- Clamps the outer ring of a crossed roller bearing in the mouth of a robot joint, and carries the joint's lip seal.
- Datum: the housing's front face, 198 outside. The bearing's seat in it is 180 across and 24.95 deep; the housing may be tapped between seat and rim.
- Bearing: 180 outside, 25 wide, but rings come up to 0.1 narrower. The outer ring must be clamped every time.
- Seal: 150 x 158 x 4, pressed in from the front.
- A flange turns 8 in front of the housing.
- The arm tilts the bearing with up to 1,250 N m.
- Visible from outside, wiped down. 400 a year.

The narrowest ring lies 0.05 below the housing's face, so a flat retainer would bear on the housing and leave it loose. I give the back a land, 154 to 179 across, that stands 0.1 proud of the rim. It always meets the ring first, and the screws then spring the rim down.

There are 9 mm of housing between seat and rim, which suits M4: 24 screws on a 188 circle. The tilt puts 4 x 1,250 / (24 x 0.188) = 1.1 kN on the worst one. Their heads are sunk 4.2, clear of the turning flange, which leaves 2.7 mm under them. For that thin floor I choose C45 over aluminium.

The ring is 7 thick, turned from hollow bar and painted on its front and outside only. The back, the seal's bore and the seats of the screw heads are masked: a coat of paint is 0.05 to 0.1 thick, as much as the land's step, and it creeps under the clamp. The seal sits in a bore of 158, 4 deep, against a 3 mm lip.

The part in CadQuery (millimetres):

```python
"""Bearing retainer. Clamps the crossed roller bearing's outer ring and holds the seal; from outside it is the narrow ring at the housing's mouth.
Its land meets even the narrowest ring first, and the screws then spring its rim down onto the housing."""

import cadquery as cq

CLEAR = 4.5  # ISO 273 medium
COUNTERBORE = 8
LEAD = 0.5  # lead-in chamfer

SHELL_D = 198
SEAL_D = 158
SEAL_WIDTH = 4
FRONT = -7  # the face of the joint's mouth
ROLLER_BEARING_D = 180
RETAINER_RELIEF = 0.1  # the retainer's rim stands so far back from the land that presses the outer ring
RETAINER_PCD = 188
RETAINER_SCREWS = 24
RETAINER_SCREW = 4

back = FRONT + SEAL_WIDTH
land = ROLLER_BEARING_D - 1
mouth = cq.Plane(origin=(0, 0, FRONT), xDir=(1, 0, 0), normal=(0, 0, -1))

# Rim and land
retainer = (
    cq.Workplane("XY", origin=(0, 0, FRONT))
    .circle(SHELL_D / 2)
    .extrude(-RETAINER_RELIEF - FRONT)
    .edges("%CIRCLE")
    .chamfer(LEAD)
    .union(cq.Workplane("XY").circle(land / 2).extrude(back))
)

# Bore and seal seat
retainer = (
    retainer
    .cut(cq.Workplane("XY", origin=(0, 0, FRONT - 1)).circle((SEAL_D - 4) / 2).extrude(2 - FRONT))
    .cut(cq.Workplane("XY", origin=(0, 0, FRONT)).circle(SEAL_D / 2).extrude(SEAL_WIDTH))
    .faces("<Z")
    .edges(cq.selectors.RadiusNthSelector(0))
    .chamfer(LEAD)
)

# Retainer screws
result = (
    retainer
    .copyWorkplane(cq.Workplane(mouth))
    .polarArray(RETAINER_PCD / 2, 180 / RETAINER_SCREWS, 360, RETAINER_SCREWS)
    .cboreHole(CLEAR, COUNTERBORE, RETAINER_SCREW + 0.2)
)
```
